Cover for a 5.8 GHz video antenna that stands at the tail of a racing quadcopter. It keeps gates and grass off three delicate copper loops. Heights are from its rim.

- Seat: a ring 34 mm across, with a spigot 31.36 mm in diameter and 1 mm high that enters the dome. The joint is bonded.
- The loops are of 0.8 mm wire. Their centre lines pass 12.8 mm from the axis at 2.1 mm height, 10.8 mm at 5.7 mm and 9.7 mm at 7 mm, their highest point.
- The loops must not be touched or bent, even in assembly straight down over them.
- As little material as possible in the signal's way.
- It takes direct hits when the aircraft tumbles.
- Quantity: 1,500 a year.

A cover that lets 5.8 GHz through and takes knocks suggests a thin plastic shell. I mould it in ABS with an even 1.2 mm wall, which also cools evenly.

The outside follows the loops. A short brim, 34 mm across, rises almost straight, so the ring's spigot has a true bore of 31.6 mm to enter, with 0.12 mm all round. Above it the wall turns in, runs slightly hollow past the wires and closes in a rounded crown, 12.8 mm over the rim. The shell clears the wires by only a few tenths of a millimetre at their highest part, so their shape must be checked before bonding.

Everything narrows toward the crown, so the dome leaves a simple two-part mould without slides. The gate lies on the side of the brim and is trimmed flush, which leaves the bonded rim clean.

CAD program (FreeCAD, mm):

```python
"""Antenna dome. z = 0 is the middle of the ring's 2.4 mm band (BAND_H), so the dome's rim lies at z = 1.2."""

import math

import FreeCAD as App
import Part
from FreeCAD import Vector

DOME_D = 34
DOME_WALL = 1.2
BAND_H = 2.4
DOME_CURVE = [(16.9, 3.2, 2), (16, 4.9, 52), (13.9, 6.7, 45), (9.5, 11, 52), (0, 14, 90)]  # rounded brim, hollow, crown: radius, z, slope of the normal


def polar(r, degrees):
    a = math.radians(degrees)
    return Vector(r * math.cos(a), 0, r * math.sin(a))


def dome_body(wall):
    r, foot = DOME_D / 2 - wall, BAND_H / 2
    points = [Vector(x, 0, z) - polar(wall, slope) for x, z, slope in DOME_CURVE]
    lines = Part.makePolygon([points[-1], Vector(0, 0, foot), Vector(r, 0, foot), points[0]])
    curve = Part.BSplineCurve()
    curve.interpolate(
        Points=points,
        Tangents=[polar(1, slope + 90) for _, _, slope in DOME_CURVE],
        TangentFlags=[True] * len(points),
    )
    profile = Part.Face(Part.Wire(lines.Edges + [curve.toShape()]))
    return profile.revolve(Vector(0, 0, 0), Vector(0, 0, 1), 360)


dome = dome_body(0).cut(dome_body(DOME_WALL))

result = dome
Part.show(result)
```
